- Three jobs on a motor shaft: hold the front bearing's inner ring endwise, give the shaft seal a running track, and serve as the shoulder for the customer's coupling.
- Datum: mounting face, z = 0, positive towards the shaft end.
- Shaft: 15.01 mm journal up to z = 0, then 14 mm.
- Bearing inner ring: 21.4 mm outside, front face at z = -8.
- Coupling: its face bears at z = 0.
- Seal: for a 20 mm shaft; its lip runs near z = -4.8 and is pushed on from the front.
- 70 N axial from the coupling, 3,000 rpm.
- Splash water and dust from the machine reach it; about 105 °C.
- 1,500 a year.

The lip rubs at 3.1 m/s with dirt and water in front of it, so the track must be hard and must not rust. Stainless 420 can be hardened and does both.

The ring fills the 8 mm from bearing to shoulder. It is 20 mm outside, with a front cone down to 18 mm over 1.8 mm, under 30°, so that the lip slides on without folding. The cone ends well before the lip's place.

A bore of 14.98 mm gives up to 0.03 mm of press fit, and no thread or ring is needed to hold it. The hoop stress is about 200,000 × 0.03/30 × (1 + 15²/20²) = 310 MPa, which the hardened steel bears.

It is turned from bar, hardened and tempered, then ground in the bore and on the track, since hardening moves both. Tumbling blends the cone's edge.

The part in FreeCAD (millimetres):

```python
"""Collar. Holds the front bearing's inner ring; the seal's lip runs on it, and its face is the shaft's shoulder.

Here z = 0 is the rear face, on the bearing, 8 behind the mounting face; z points to the shaft's end.
"""

import FreeCAD as App
import Part
from FreeCAD import Vector

EDGE = 0.3
COLLAR_D, COLLAR_BORE, COLLAR_L = 20, 14.98, 8
COLLAR_NOSE = (18, 1.8)  # ISO 6194 lead-in for the seal's lip: 2 under the track, at less than 30 degrees


def half_section(outline):
    points = [Vector(diameter / 2, 0, z) for diameter, z in outline]
    return Part.Face(Part.makePolygon(points + points[:1]))


def bush(bore, outside, length, edge=EDGE, nose=None):
    """Outline of a plain ring with broken edges. nose: diameter and length of a cone at its far end."""
    tip, taper = nose or (outside - 2 * edge, edge)
    return [(bore + 2 * edge, 0), (outside - 2 * edge, 0), (outside, edge), (outside, length - taper),
            (tip, length), (bore + 2 * edge, length), (bore, length - edge), (bore, edge)]


collar = half_section(bush(COLLAR_BORE, COLLAR_D, COLLAR_L, nose=COLLAR_NOSE)).revolve(
    Vector(0, 0, 0), Vector(0, 0, 1), 360)

result = collar
Part.show(result)
```
